The front controls of a cleanroom robot sit in this curved panel above its scanning slot. Heights are from the floor, x runs forward from the robot's centre, and angles are about its upright axis, positive to the left, in mm and degrees. The white shell in front of it has its inner face at a radius of 292 and on flats at y ±197, with a window up to z 236 that begins at x 111; the slot ends at z 173. At z 205 the panel takes four 8 mm indicators at 13 pitch about the middle, 16 mm buttons at 13° and 27°, a 42 mm stop button cup at 20°, a 20 mm socket at x 130 on the left, and a round-ended 35 x 15 lamp lens at x 176 on each side. A floor under the cup takes blows on the stop button. It also carries the panel: floor, cup and lenses are solvent-welded to the panel's bare back. The panel is wiped with isopropanol, and 100 are needed a year.

A hundred a year don't pay for a mould this wide. I cut a strip of 3 mm ABS by laser, with every opening in it, bend it hot over a form and paint it, with the faces for the welds masked.

The outside lies at a radius of 290.5 mm, with flats at 195.5, so it keeps 1.5 mm from the shell. It runs from z 173 up to 245, 9 mm above the window, and back to x 100, 11 mm behind the window's edge. No cut edge shows there, even with some play between the covers.

Each opening is 0.3 mm larger than its control. Round the stop button, the tightest place is between the cup and its neighbouring buttons: their centres are 35.5 mm apart, and 6.2 mm of panel remains. That is enough because the floor under the cup takes the blows. The lenses lie fully on the flat sides, so their backs need no curve.

CAD program (CadQuery, mm):

```python
"""Front fascia."""

import math
import cadquery as cq

LENGTH = 590
WIDTH = 400
CORNER_R = 30
WALL = 3  # ABS sheet of shells, fascias and hood
INSET = 4.5  # blue covers and plates, behind the white skin
SLOT_Z1 = 173
FASCIA_TOP_Z = 245
BLUE_X = 100  # the blue covers begin behind the shell
CONTROL_Z = 205
LENS_X, LENS_L, LENS_H = 176, 35, 15
INDICATOR_PITCH, INDICATOR_D = 13, 8
STOP_ANGLE, BUTTON_SPREAD, BUTTON_D = 20, 7, 16
CUP_D = 42
SOCKET_X, SOCKET_D = 130, 20
PANEL_PLAY = 0.3


INDICATOR_ANGLES = [math.degrees((k - 1.5) * INDICATOR_PITCH / (LENGTH / 2 - INSET)) for k in range(4)]
BUTTON_ANGLES = [STOP_ANGLE - BUTTON_SPREAD, STOP_ANGLE + BUTTON_SPREAD]
FRONT_CONTROLS = [(a, INDICATOR_D) for a in INDICATOR_ANGLES] + [(a, BUTTON_D) for a in BUTTON_ANGLES] + [(STOP_ANGLE, CUP_D)]


def plan(inset, beyond):
    """The robot's outline from above, only what lies ahead of x = beyond, at the fascia's height."""
    r, w = LENGTH / 2 - inset, WIDTH / 2 - inset
    corner_x = math.sqrt(r**2 - w**2)
    return (
        cq.Workplane("XY", origin=(0, 0, SLOT_Z1))
        .moveTo(beyond, -w)
        .lineTo(corner_x, -w)
        .threePointArc((r, 0), (corner_x, w))
        .lineTo(beyond, w)
        .close()
        .extrude(FASCIA_TOP_Z - SLOT_Z1)
        .edges("|Z")
        .edges(">X")
        .fillet(CORNER_R - inset)
    )


def band(inset, beyond):
    """One wall thickness along the outline."""
    return plan(inset, beyond).cut(plan(inset + WALL, beyond))


def make_front_fascia():
    lens = (
        cq.Workplane("XZ")
        .center(LENS_X, CONTROL_Z)
        .slot2D(LENS_L + PANEL_PLAY, LENS_H + PANEL_PLAY)
        .extrude(WIDTH, both=True)
    )
    cover = band(INSET, BLUE_X).cut(lens)
    for angle, d in FRONT_CONTROLS:
        control = (
            cq.Workplane("YZ", origin=(LENGTH / 2 - INSET, 0, CONTROL_Z))
            .circle((d + PANEL_PLAY) / 2)
            .extrude(2 * WALL, both=True)
            .rotate((0, 0, 0), (0, 0, 1), angle)
        )
        cover = cover.cut(control)
    socket = (
        cq.Workplane("XZ", origin=(SOCKET_X, WIDTH / 2 - INSET, CONTROL_Z))
        .circle((SOCKET_D + PANEL_PLAY) / 2)
        .extrude(2 * WALL, both=True)
    )
    return cover.cut(socket)


result = make_front_fascia()
```
